- Closes the wiring bay in the underside of a precision stage and holds its two cables.
- Recess: 44 x 15 mm and 1.65 mm deep. Its centre is the datum, seen from outside, with Y along the length. The -X long side and the +Y short side are open to the stage's edge; the stage's corner between them is chamfered 3 mm. The inner corner has a 2 mm radius.
- Nothing may stand out of the recess, as the stage sits on that face.
- Threads: M2 at (-3.5, -18) and (-3.5, 18).
- Cables: rubber boots 3.4 mm across, at Y -3.5 and 5, leave over the -X side. They lie in grooves 2.9 mm deep below the recess floor and must be clamped.
- Behind it are solder joints at up to 150 V, so it must be earthed through its screws. Insulating tape is supplied.
- 300 a year, opened only for repair.

Flatness, earthing and a firm squeeze on two rubber boots point to plain sheet metal. I take 1.5 mm stainless 304, laser-cut, countersunk and tumbled. It stays bare, because a coating would insulate it from the screws that earth it.

At 1.5 mm it lies 0.15 mm below the mounting face. The boots are 3.4 mm across in 2.9 mm of groove, so the closed cover squeezes them by 0.5 mm, about a seventh.

The blank is 43.6 x 14.6 mm, with 0.2 mm of play on each side. One corner is chamfered 3 mm to follow the stage's outline, and the others have 2 mm radii.

The two 2.6 mm holes are countersunk at 90° to 4.6 mm. The sink is 1 mm deep, which leaves 0.5 mm of straight hole and lets the M2 heads sit just below the surface.

The part in CadQuery (millimetres):

```python
"""Cover. Closes the wiring bay and clamps both cables, with their boots, in the grooves. It is bare, so that its screws earth it."""

import cadquery as cq

SIDE = 75
CORNER = 3
HALF = SIDE / 2
BAY_X = 22.5
BAY_Y = 15.5
BAY_R = 2
COVER_W = HALF - BAY_X
COVER_L = 2 * (HALF - BAY_Y)
COVER_T = 1.5
COVER_PLAY = 0.2
COVER_PITCH = 36
COVER_OFFSET = 3.5
COVER_CLEAR = 2.6
COVER_SINK = 4.6
COVER_HOLES = [(-COVER_OFFSET, i * COVER_PITCH / 2) for i in (-1, 1)]

cover = (
    cq.Workplane("XY")
    .rect(COVER_W - 2 * COVER_PLAY, COVER_L - 2 * COVER_PLAY)
    .extrude(COVER_T)
    .edges("|Z and (>X or <Y)")
    .fillet(BAY_R)
    .edges("|Z and <X and >Y")
    .chamfer(CORNER)
    .faces(">Z")
    .workplane(origin=(0, 0, COVER_T))
    .pushPoints(COVER_HOLES)
    .cskHole(COVER_CLEAR, COVER_SINK, 90)
)

result = cover
```
